Inside the head of a rotating mast, two ball bearings share a housing bore of 47 mm, with 30 mm between them, and this part keeps them apart. It may touch only their outer rings, which are solid from 40 mm outward on one bearing and from 38.4 mm on the other, and it must not join them electrically. It carries 385 N of preload and weight; an M5 screw that enters through the housing midway between the bearings must also use it to keep them from lifting out under a hand pull of 200 N. One is made a year.

It has to insulate and carry a steady push, so I turn a plain ring from acetal, which does both and holds its size in a dry room.

The outside is 46.8 mm, so it slides into the 47 mm bore. The inside is 41 mm, which clears the larger of the two limits by 0.5 mm all round, and so the ring presses on outer rings only. That leaves 400 mm² of end face: 385 / 400 = 1 MPa, low enough for acetal to bear for years without much creep. The length is the full 30 mm.

A 6 mm hole goes through one wall at half the length. The M5 screw stands in it with 0.5 mm of play all round, so it carries nothing in normal use and does not disturb the preload. In a pull of 200 N it bears on 5 x 2.9 mm of wall, 14 MPa, which acetal takes for a moment.

The part in build123d (millimetres):

```python
"""Bearing spacer."""

from functools import cache
from build123d import *

UPPER_BEARING = (25, 47, 12)
BEARING_SPACING = 30
SPACER_FIT, SPACER_HOLE = 0.2, 6
CARTRIDGE_BORE = 41  # the housing's narrower bore, below the bearings; the ring's inside matches it
BELOW = (Align.CENTER, Align.CENTER, Align.MAX)
ABOVE = (Align.CENTER, Align.CENTER, Align.MIN)


def frame(origin, z, x=None):
    """A place whose z axis points along z."""
    return Location(Plane(origin, x_dir=x, z_dir=z))


def bored(d, depth):
    """A flat-ended or through hole, down from each current location."""
    Cylinder(d / 2, depth, align=BELOW, mode=Mode.SUBTRACT)


def ring(outside, inside, height):
    with BuildPart() as part:
        Cylinder(outside / 2, height, align=ABOVE)
        Hole(inside / 2)
    return part.part


BEARING_SPACER = (UPPER_BEARING[1] - SPACER_FIT, CARTRIDGE_BORE, BEARING_SPACING)


@cache
def make_bearing_spacer():
    """Between the outer rings. A screw through the housing stands in its cross hole, so that mast and bearings can't lift out."""
    with BuildPart() as part:
        add(ring(*BEARING_SPACER))
        with Locations(frame((0, -BEARING_SPACER[0] / 2, BEARING_SPACING / 2), (0, -1, 0))):
            bored(SPACER_HOLE, BEARING_SPACER[0] / 2)
    return part.part


result = make_bearing_spacer()
```
